The back of an outdoor battery cabinet is closed by two removable panels. This part is the face that they seal and screw against. Datum: midway between the panels, at their mid height; x sideways, z up.

- Side walls: inner faces at x = ±838.5, with returns reaching in to ±810. The part is welded inside these returns, whose bends have a 3 mm inside radius.
- It closes the back from z = -940 to 885.
- Panels: centred at x = ±405. Each has a gasket 16 mm wide, and 32 mm round each screw, on a centre line of 730 x 1,700 mm.
- Screws: M6, on the gasket's upright lines, at z = ±275 and ±820. Each pulls up to 1 kN, with no access for a nut.
- Each panel's lock cam turns at z = 802, reaches 38 mm up and must catch behind the part. It leaves 3.2 mm for the part's thickness.
- Between the panels, an upright channel of 2 mm sheet, 26 mm wide, 21 mm deep and 1,700 mm long, is welded to the part's outer face.
- Service access through each panel's place: at least 600 x 1,450 mm.
- Outdoors, IP55. 200 a year.

Sixteen screws need threads in the part itself, and the cam leaves 3.2 mm. I use 3 mm galvanised sheet with M6 tapped straight into it. At 1 kN, three turns of thread see roughly 1,000 / 35 mm² = 29 MPa in shear.

One laser-cut sheet, 1,670 x 1,825 mm, gives both gaskets a flat face without joints. Welded strips would use less metal but put seams under the seal. The blank is too wide for the usual 1,500 x 3,000 mm galvanised sheet, so it must be ordered from coil at least 1,700 mm wide. The width leaves 3.5 mm to each wall, clear of the bend, and laps the returns by 25 mm.

The two openings are 690 x 1,650 mm with 10 mm corners. Their edges stay 12 mm inside the gasket at the sides, or 4 mm beside the screws, and 17 mm at head and foot. The upper edge is at z = 825, so the cam overlaps it by 15 mm. A 120 mm post remains between the openings. Flat, it is too limp for the gaskets: if they push back with 1 kN a screw, it bows about 15 mm between screws 550 mm apart. The channel welded to it makes it some 100 times stiffer, which leaves about 0.15 mm. The sheet is powder coated after welding, with the threads masked.

The part in FreeCAD (millimetres):

```python
"""Rear frame."""

import FreeCAD as App
import Part
from FreeCAD import Vector

HEAVY = 3
WIDTH = 1680
PLINTH_H = 205
WALL_TOP = 2030
WALL_H = WALL_TOP - PLINTH_H
RECESS_Z = (285, 2005)
MID = sum(RECESS_Z) / 2
REAR_FRAME_W = WIDTH - 10  # it laps inside the walls' returns
REAR_X = 405
REAR_OPENING = (690, 1650)
REAR_SEAL = (730, 1700)
REAR_SCREWS = [(s * REAR_SEAL[0] / 2, z) for s in (-1, 1) for z in (-820, -275, 275, 820)]
Y = Vector(0, 1, 0)


def holes(points, way, d, depth):
    return [Part.makeCylinder(d / 2, depth, Vector(*p), way) for p in points]


frame = Part.makeBox(REAR_FRAME_W, HEAVY, WALL_H, Vector(-REAR_FRAME_W / 2, -HEAVY, PLINTH_H - MID))

w, h = REAR_OPENING
openings = []
for s in (-1, 1):
    opening = Part.makeBox(w, HEAVY, h, Vector(s * REAR_X - w / 2, -HEAVY, -h / 2))
    corners = [e for e in opening.Edges if abs(e.Length - HEAVY) < 1e-6]
    openings.append(opening.makeFillet(10, corners))
frame = frame.cut(openings)

frame = frame.cut(
    holes([(s * REAR_X + x, 0, z) for s in (-1, 1) for x, z in REAR_SCREWS], Y * -1, 6, HEAVY)  # tapped M6
)

result = frame
Part.show(result)
```
